This lid shuts a robotic mower's electronics box against hosing; 30,000 a year. Datum: ground under the drive axle, x forward. It lands at z 137.5 on a rim seal that gives 1.3 N/mm, x -92 to 290, y ±122. Chassis bosses stand at (64, ±128.5), (-65, ±128.5), (197, ±128.5), (278, ±127), (296.5, ±81), (-98.5, ±65), (-98.5, 0) and (299, 0).

A 54 mm knob with a 25 mm stem turns a drum at x 124 through 96°, in steps of 8°; the drum's cap lies under the lid at z 173. A key board at z 183.4 has keys at x 22 and lamps at x 32.5, each at y 0 and ±18, a key at (43, 0), and holes at (1, ±27) and (47, ±27). A silicone mat on the board forms the keys and the lamps' light pipes; its rim, 5.8 mm tall in a gap of 5 mm under the lid, seals round their openings. A stop button's 5 mm bar hinges at x -6, z 196.6, with springs at (-47, ±24) and magnets at (38, ±40). The cover's inside peaks at z 205 and passes 200 N down.

The lid has to press evenly on a long seal and let controls through without letting water in. Glass-filled polypropylene, moulded with 3.5 mm walls, is stiff enough and stands wet grass. About 1,220 mm of seal at 1.3 N/mm gives some 113 N a screw, so each of the fourteen ears has two gussets, and ribs 8 mm deep stiffen the dome.

The top is arched, so water runs off. The knob sits in a well with its floor at z 180; the dome ahead of it has fallen to 179, so the well drains forward. A sleeve rises 8.5 mm above that floor and holds an O-ring on the stem.

The stop button needs no opening. Its open forks, spring seats and pegs are moulded on the outside, and its magnets work through a hood only 1.8 mm thick. Blind bosses take the screws that keep its bar in.

The model, in build123d:

```python
"""Upper housing."""

import math
from build123d import *

DRAFT = 1.0
LEAST_DRAFT = 0.6
WALL = 3.5
SKIN = 3.0
WALL_R = WALL / 2
SKIN_R = SKIN / 2
RIB_R = 1.2
ROOM_R = 3
SHARP, RUN_OUT = 25, 0.03  # corners that turn by more degrees are filleted; the share of its radius by which a root's fillet sinks into the floor
BOSS_D = 7.5
CLEAR_D = 3.9
POST_D = 6.5
POST_PILOT_D = 2.3
BOARD_T = 1.6
DISC_X = 124
SIDES = (1, -1)


def symmetric(half):
    """A whole outline from its left half, which runs from the front to the rear."""
    return half + [(x, -y, *r) for x, y, *r in reversed(half) if y]


def both(*places):
    """Each place on the left, and its twin on the right."""
    return [(x, s * y) for x, y in places for s in (SIDES if y else (1,))]


RIM_Z = 133
TUB_Y, TUB_FRONT_X, TUB_REAR_X = 122, 290, -92
TUB_PLAN = symmetric([(TUB_FRONT_X, TUB_Y, 25), (TUB_REAR_X + 6, TUB_Y, 5), (TUB_REAR_X, 110, 10)])
DECK_SCREWS = both((64, 128.5), (-65, 128.5), (197, 128.5), (278, 127), (TUB_FRONT_X + 6.5, 81), (TUB_REAR_X - 6.5, 65), (TUB_REAR_X - 6.5, 0))
NOSE_SCREW = (299, 0)
HOUSING_SCREWS = DECK_SCREWS + [NOSE_SCREW]
RIB_T = 2.4
KEY_BOARD_X = 22
KEY_BOARD_Z = 183.4
KEY_BOARD_HOLES = both((25, 27), (-21, 27))
CROWN_X, CROWN_Z = 66, -420
SEAL_T = 5.5
SEAL_SQUEEZE = 1
FLANGE_Z = RIM_Z + SEAL_T - SEAL_SQUEEZE
HOUSING_APEX, HOUSING_INSET = 188, 4.3
HOUSING_RIBS, HOUSING_RIB_H = ((76, 78, 320, RIB_T), (195, 0, RIB_T, 229), (235, 0, RIB_T, 229)), 8  # middle and size
EAR_W, GUSSET_H = 15, 6
TURRET_PLAN, TURRET_Z = symmetric([(57, 36, 4), (-14, 36, 4)]), 193.5
HOOD_SIZE, HOOD_Z, HOOD_T = (28, 98), 188.6, 1.8  # over the stop button's Hall switches
DIAL_R, DIAL_Z, DIAL_TERRACE_R, SLEEVE_Z = 46, 180, 56, 188.5  # the knob's well, which drains forward
KEYS, KEY_D, START_KEY, START_KEY_SIZE = both((22, 18), (22, 0)), 8, (43, 0), (8, 30)
LAMPS, LAMP_D = both((32.5, 18), (32.5, 0)), 3
STOP_PIVOT_X = -6
STOP_PIVOT_APEX = 200.8
STOP_BAR_D = 5
STOP_FORK_Y = 33.5
STOP_KEEPERS = both((0, 15))
STOP_STEMS, STOP_SEAT_Z, STOP_PEG_Z = both((-47, 24)), 180, 188
STOP_MAGNETS = both((38, 40))
SPRING_D = 11
DRUM_TURN = 96
DRUM_RIBS = 45
DRUM_TOP_Z = 170
KNOB_R = 27
KNOB_STEM_D = 25
KNOB_RING_CORD, KNOB_RING_SQUEEZE, KNOB_RING_SEAT = 2.5, 0.5, 3.2
SIDE = Plane(origin=(0, 0, 0), x_dir=(1, 0, 0), z_dir=(0, -1, 0))  # outlines in x and z
END = Plane.YZ  # outlines in y and z


def slope(angle):
    return math.tan(math.radians(angle))


def contour(points, grow=0.0, z=0.0, least=0.0):
    """A closed outline through (x, y, corner radius), moved outward by grow; every corner has the least radius or more."""
    corners = [Vector(p[0], p[1], z) for p in points]
    ways = [(b - a).normalized() for a, b in zip(corners, corners[1:] + corners[:1])]
    hand = math.copysign(1, sum(a.cross(b).Z for a, b in zip(corners, corners[1:] + corners[:1])))
    ends, edges = [], []
    for point, corner, before, after in zip(points, corners, ways[-1:] + ways, ways):
        turn = math.atan2(before.cross(after).Z, before.dot(after))
        mean = before + after
        tip = corner + Vector(mean.Y, -mean.X).normalized() * (hand * grow / math.cos(turn / 2))
        r = max(point[2] + grow * hand * math.copysign(1, turn), 0.3, least) if len(point) > 2 and point[2] else least
        if not r:
            ends.append((tip, None, tip))
            continue
        leg = r * abs(math.tan(turn / 2))
        ends.append((tip - before * leg, tip + (after - before).normalized() * (r / math.cos(turn / 2) - r), tip + after * leg))
    for (start, middle, end), following in zip(ends, ends[1:] + ends[:1]):
        edges += [Edge.make_three_point_arc(start, middle, end)] if middle is not None else []
        edges.append(Edge.make_line(end, following[0]))
    return Wire(edges)


def prism(points, z0, z1, grow=0.0, draft=DRAFT, on=Plane.XY, least=0.0):
    """The outline at z0, drawn to z1 and narrowing by the draft on its way."""
    if not draft:
        return Solid.extrude(on * Face(contour(points, grow, z0, least)), on.z_dir * (z1 - z0))
    return Solid.make_loft([on * contour(points, grow, z0, least), on * contour(points, grow - abs(z1 - z0) * slope(draft), z1, least)], ruled=True)


def across(points, y0, y1, grow=0.0, draft=0.0, least=0.0):
    """A side view, drawn from y0 to y1."""
    return prism(points, -y0, -y1, grow, draft, SIDE, least)


def oblong(x, y, length, width, r=0.0):
    return [(x + a * length / 2, y + b * width / 2, r) for a, b in ((1, 1), (-1, 1), (-1, -1), (1, -1))]


def block(x0, x1, y0, y1, z0, z1):
    return Solid.make_box(abs(x1 - x0), abs(y1 - y0), abs(z1 - z0), Plane((min(x0, x1), min(y0, y1), min(z0, z1))))


def peg(x, y, z0, z1, d, draft=LEAST_DRAFT, on=Plane.XY):
    """A round boss or core pin of diameter d at z0, narrowing toward z1."""
    base = Plane(on.from_local_coords((x, y, z0)), on.x_dir, on.z_dir * math.copysign(1, z1 - z0))
    return Solid.make_cone(d / 2, d / 2 - abs(z1 - z0) * slope(draft), abs(z1 - z0), base) if draft else Solid.make_cylinder(d / 2, abs(z1 - z0), base)


def pin(x, y, z0, z1, d, on=Plane.XY):
    return peg(x, y, z0, z1, d, 0, on)


def turned(profile, x=0.0, y=0.0, start=0.0, angle=360.0):
    """A section of (radius, z, corner radius), turned about an upright axis."""
    return Solid.revolve(SIDE * Face(contour(profile)), angle, Axis.Z).rotate(Axis.Z, start).translate((x, y, 0))


def around(shape, angles, x=0.0, y=0.0):
    return [shape.rotate(Axis.Z, angle).translate((x, y, 0)) for angle in angles]


def pair(*shapes):
    """Shapes on the left, and their mirror images on the right."""
    return [twin for shape in shapes for twin in (shape, shape.mirror(Plane.XZ))]


def one(shapes):
    """What a boolean left, as one shape."""
    solids = shapes.solids()
    return solids[0] if len(solids) == 1 else Compound(solids)


def union(first, *others):
    return one(first.fuse(*others))


def common(first, *others):
    for other in others:
        first = one(first.intersect(other))
    return first


def less(first, *others):
    return one(first.cut(*others))


def sharp_edges(shape, inside=False):
    """The edges at which a shape's faces meet in an outside corner, or else in an inside one."""
    sides = {}
    for face in shape.faces():
        for edge in face.edges():
            sides.setdefault(edge, []).append((edge, face.normal_at(edge.position_at(0.5))))
    turns = {edge: math.atan2(a.cross(b).dot(edge.tangent_at(0.5)), a.dot(b)) for (edge, a), (_, b) in (two for two in sides.values() if len(two) == 2)}
    return [edge for edge, turn in turns.items() if math.degrees(-turn if inside else turn) > SHARP]


def rounded(room, r, where):
    """A room, with fillets in those of its corners whose middle lies where it is asked."""
    return one(Compound([part.fillet(r, [edge for edge in sharp_edges(part) if where(edge.position_at(0.5))]) for part in room.solids()]))


def coved(shape, r, where=lambda middle: True):
    """A body with fillets in its inside corners."""
    return one(shape.fillet(r, [edge for edge in sharp_edges(shape, True) if where(edge.position_at(0.5))]))


def rooted(wall, z, way, r, where=lambda middle: True):
    """A wall that grows up (way 1) or down (-1) from a floor at z, with a fillet at its root, which runs out just inside that floor."""
    level = z - way * r * RUN_OUT
    whole = coved(union(wall, block(-400, 400, -400, 400, level, level - way * 20)), r, lambda middle: abs(middle.Z - level) < 0.001 and where(middle))
    return less(whole, block(-410, 410, -410, 410, (z + level) / 2, level - way * 200))


def crown(section, grow=0.0, least=0.0):
    """All that lies under the arched top: an apex height, or the left half of a section as (y, apex height, corner radius)."""
    half = section if isinstance(section, list) else [(200, section)]
    points = [(half[-1][0], 0), *reversed(half), *[(-y, *rest) for y, *rest in half], (-half[-1][0], 0)]
    axis = Axis((CROWN_X, 0, CROWN_Z), (0, 1, 0))
    return Solid.revolve((END * Face(contour(points, grow, CROWN_X, least))).rotate(axis, -28), 64, axis)


def crown_z(x, apex):
    return CROWN_Z + math.sqrt((apex - CROWN_Z) ** 2 - (x - CROWN_X) ** 2)


def shifted(x, holes):
    return [(x + u, v) for u, v in holes]


STOP_PIVOT = (STOP_PIVOT_X, 0, crown_z(STOP_PIVOT_X, STOP_PIVOT_APEX))
HOUSING_TOP_Z = STOP_PIVOT[2] + STOP_BAR_D / 2 + 0.2


def housing_dome(inset):
    """Its shoulder is rounded inside, and by one wall more outside."""
    dome = common(prism(TUB_PLAN, FLANGE_Z - 6 * bool(inset), 200, -HOUSING_INSET - inset, 1.5, least=ROOM_R + WALL - inset), crown(HOUSING_APEX - inset))
    return rounded(dome, WALL_R + WALL - inset, lambda p: p.Z > FLANGE_Z + 1)


def housing_body(inset):
    dial = turned([(0, DIAL_Z - inset), (DIAL_R + inset, DIAL_Z - inset, WALL_R + inset), (DIAL_R + inset + 1, 200), (0, 200)], DISC_X)
    turret = rounded(prism(TURRET_PLAN, 165, TURRET_Z - inset, 0.5 - inset, least=2), SKIN_R, lambda p: p.Z > TURRET_Z - inset - 0.1) if inset else prism(TURRET_PLAN, 165, TURRET_Z, 0.5)
    dome = union(housing_dome(inset), turret) if inset else rooted(coved(union(housing_dome(0), turret), WALL_R), FLANGE_Z + WALL, 1, WALL_R)
    dome = less(union(dome, peg(DISC_X, 0, 165, DIAL_Z - inset, 2 * (DIAL_TERRACE_R - inset) + 1.5, 3)), dial)
    seats = [peg(x, y, 160, z - inset, d - inset * d / 7) for x, y in STOP_STEMS for z, d in ((STOP_SEAT_Z, 14), (STOP_PEG_Z, SPRING_D - 1.9))]  # a seat and a peg for each spring
    hood = prism(oblong(STOP_MAGNETS[0][0], 0, *HOOD_SIZE, 4), 165, HOOD_Z - inset * HOOD_T / WALL, 0.4 - inset)
    return union(dome, hood, *seats)


def housing_ear(x, y):
    """An ear with two gussets, square to the rim. The first two and the last have cheeks astride their bosses, which centre the housing over the drum."""
    gusset = across([(-16, FLANGE_Z), (4, FLANGE_Z), (4, FLANGE_Z + WALL + 0.5), (-11, FLANGE_Z + WALL + GUSSET_H), (-16, FLANGE_Z + WALL + GUSSET_H)], -EAR_W, EAR_W)
    parts = [prism(oblong(-5.5, 0, 20, EAR_W, 1), FLANGE_Z, FLANGE_Z + WALL), *pair(common(gusset, prism(oblong(-6, EAR_W / 2 - 1.5, 19, 2.2), FLANGE_Z + 1, 155)))]
    if (x, y) in (*HOUSING_SCREWS[:2], HOUSING_SCREWS[-1]):
        parts += pair(prism(oblong(0, BOSS_D / 2 + 1.2, 6, 3), FLANGE_Z + 0.5, FLANGE_Z - 2.5, draft=10))
    angle = math.degrees(math.atan2(y - max(25 - TUB_Y, min(y, TUB_Y - 25)), x - max(TUB_REAR_X + 25, min(x, TUB_FRONT_X - 25))))
    return around(union(*parts), [angle], x, y)[0]


def stop_cradle():
    """An open fork for the left end of the stop button's bar."""
    (x, _, z), r = STOP_PIVOT, STOP_BAR_D / 2 + 0.15
    slot = [(x - r + 0.05, z - r + 0.1, r - 0.2), (x + r - 0.05, z - r + 0.1, r - 0.2), (x + r + 0.1, z + 5), (x - r - 0.1, z + 5)]
    return less(prism(oblong(x, STOP_FORK_Y, STOP_BAR_D + 5.5, 3.4, 0.5), TURRET_Z - 0.5, HOUSING_TOP_Z), across(slot, 25, 45))


def key_shapes(z0, z1, grow, draft):
    """Three round keys, the long start key, and a light pipe for each lamp."""
    round_ones = [peg(x, y, z0, z1, d + 2 * grow, draft) for places, d in ((KEYS, KEY_D), (LAMPS, LAMP_D)) for x, y in places]
    return [*round_ones, prism(oblong(*START_KEY, *START_KEY_SIZE, 3), z0, z1, grow, draft)]


gland = KNOB_STEM_D + 2 * (KNOB_RING_CORD - KNOB_RING_SQUEEZE)
with BuildPart() as housing:
    add(housing_body(0))
    add([prism(TUB_PLAN, FLANGE_Z, FLANGE_Z + WALL, 3), rooted(prism(TUB_PLAN, FLANGE_Z + 1, FLANGE_Z - 5, -HOUSING_INSET - 0.2, least=ROOM_R + WALL), FLANGE_Z, -1, RIB_R)])  # flange, and a lip inside the seal
    add([housing_ear(x, y) for x, y in HOUSING_SCREWS])
    add(housing_body(WALL), mode=Mode.SUBTRACT)
    ribs = [prism(oblong(*place, *size), 145, 190, -0.5, -LEAST_DRAFT) for x, y, *size in HOUSING_RIBS for place in both((x, y))]
    add([less(common(rib, crown(HOUSING_APEX - 1)), crown(HOUSING_APEX - WALL - HOUSING_RIB_H)) for rib in ribs])
    # Sleeve of the height knob, with the seat of its O-ring, and a tick for each setting
    add([peg(DISC_X, 0, DIAL_Z - 0.5, DRUM_TOP_Z + SKIN + 1, KNOB_STEM_D + 7), rooted(peg(DISC_X, 0, DIAL_Z - 0.5, SLEEVE_Z, gland + 5), DIAL_Z, 1, SKIN_R)])
    add([peg(DISC_X, 0, SLEEVE_Z, DRUM_TOP_Z, KNOB_STEM_D + 0.3), pin(DISC_X, 0, SLEEVE_Z - KNOB_RING_SEAT, SLEEVE_Z + 1, gland)], mode=Mode.SUBTRACT)
    add(around(block(KNOB_R + 3, KNOB_R + 11, -0.6, 0.6, DIAL_Z - 0.5, DIAL_Z + 1), [360 / DRUM_RIBS * k for k in range(DRUM_TURN * DRUM_RIBS // 360 + 1)], DISC_X), mode=Mode.SUBTRACT)
    # Hinge of the stop button, with blind bosses for the washers that keep its bar in; openings of keys and lamps; posts of the key board
    add(pair(stop_cradle()))
    add([peg(x, y, TURRET_Z - 1, z, POST_D) for x, y in STOP_KEEPERS for z in (HOUSING_TOP_Z - 11.5, HOUSING_TOP_Z)])
    add([pin(x, y, HOUSING_TOP_Z - 9.5, HOUSING_TOP_Z + 1, POST_PILOT_D) for x, y in STOP_KEEPERS], mode=Mode.SUBTRACT)
    add(key_shapes(TURRET_Z - WALL - 0.5, TURRET_Z + 1, 0.3, -LEAST_DRAFT), mode=Mode.SUBTRACT)
    posts = shifted(KEY_BOARD_X, KEY_BOARD_HOLES)
    add([peg(x, y, TURRET_Z - 1, z, POST_D) for x, y in posts for z in (KEY_BOARD_Z + BOARD_T, HOUSING_TOP_Z)])
    add([pin(x, y, KEY_BOARD_Z, HOUSING_TOP_Z - SKIN, POST_PILOT_D) for x, y in posts], mode=Mode.SUBTRACT)
    add([pin(x, y, FLANGE_Z - 1, FLANGE_Z + WALL + 1, CLEAR_D) for x, y in HOUSING_SCREWS], mode=Mode.SUBTRACT)

result = housing.part
```
